A 30 kW electric motor with an oil pump flanged to it stands on four rubber mounts. Two of these parts, one under each row of mounts, carry them on a 4 mm steel deck.

- Mounts: 70 mm across, each with an M16 stud that reaches 18 mm down. In each row they stand 692 and 997 mm behind the unit's front face; the rows are 318 mm apart.
- Under the deck, 50 mm cross tubes lie at 460, 900 and 1,340 mm from the same face. The deck between them mustn't carry the motor alone.
- Mass on all four mounts: 285 kg. Starting torque about the motor's axis, which runs along the rows: 430 N m.
- The mounts are to be fitted and changed from above, with no nuts under the deck.
- The deck is painted mild steel, to which other parts are welded.
- 80 pieces a year.

With no nuts below, the part itself must hold the M16 threads. A 20 mm thick bar takes the full 18 mm of stud; the 4 mm deck never could. Flat bar, 60 x 20 mm in S235, only needs sawing, drilling and tapping. It welds to the deck and is painted with it.

The length is 900 mm, centred on the middle cross tube. It therefore rests on all three, with 35 mm on each outer one.

For strength, assume one mount takes its row's whole load halfway between two tubes. Half the weight is 1.4 kN, and the starting torque adds 430 / 0.318 = 1.35 kN. Over a 440 mm span that bends the bar with about 300 N m. At a threaded hole 44 mm of width remain, and the stress is 103 MPa. S235 carries that even without help from the deck.

The model, in build123d:

```python
"""Motor bearer. It stands on the deck at z = 0; y runs to the rear from the middle cross tube, 900 mm behind the unit's front face."""

from build123d import *

JOIST_Y = (460, 900, 1340)
MOTOR_Y = 1130
MOTOR_FEET = (318, 305)
MOTOR_FOOT_Y = 133
BEARER = (60, 20, 900)
UP, DOWN = (Align.CENTER, Align.CENTER, Align.MIN), (Align.CENTER, Align.CENTER, Align.MAX)


def holes(plane, points, diameter, depth):
    """Round holes, sunk from the plane."""
    with Locations(plane), Locations(*points):
        Cylinder(diameter / 2, depth, align=DOWN, mode=Mode.SUBTRACT)


def top(z):
    return Plane.XY.offset(z)


MOUNT_Y = (MOTOR_Y - MOTOR_FOOT_Y - MOTOR_FEET[1], MOTOR_Y - MOTOR_FOOT_Y)

width, height, length = BEARER
with BuildPart() as part:
    Box(width, length, height, align=UP)
    holes(top(height), [(0, y - JOIST_Y[1]) for y in MOUNT_Y], 16, height)

result = part.part
```
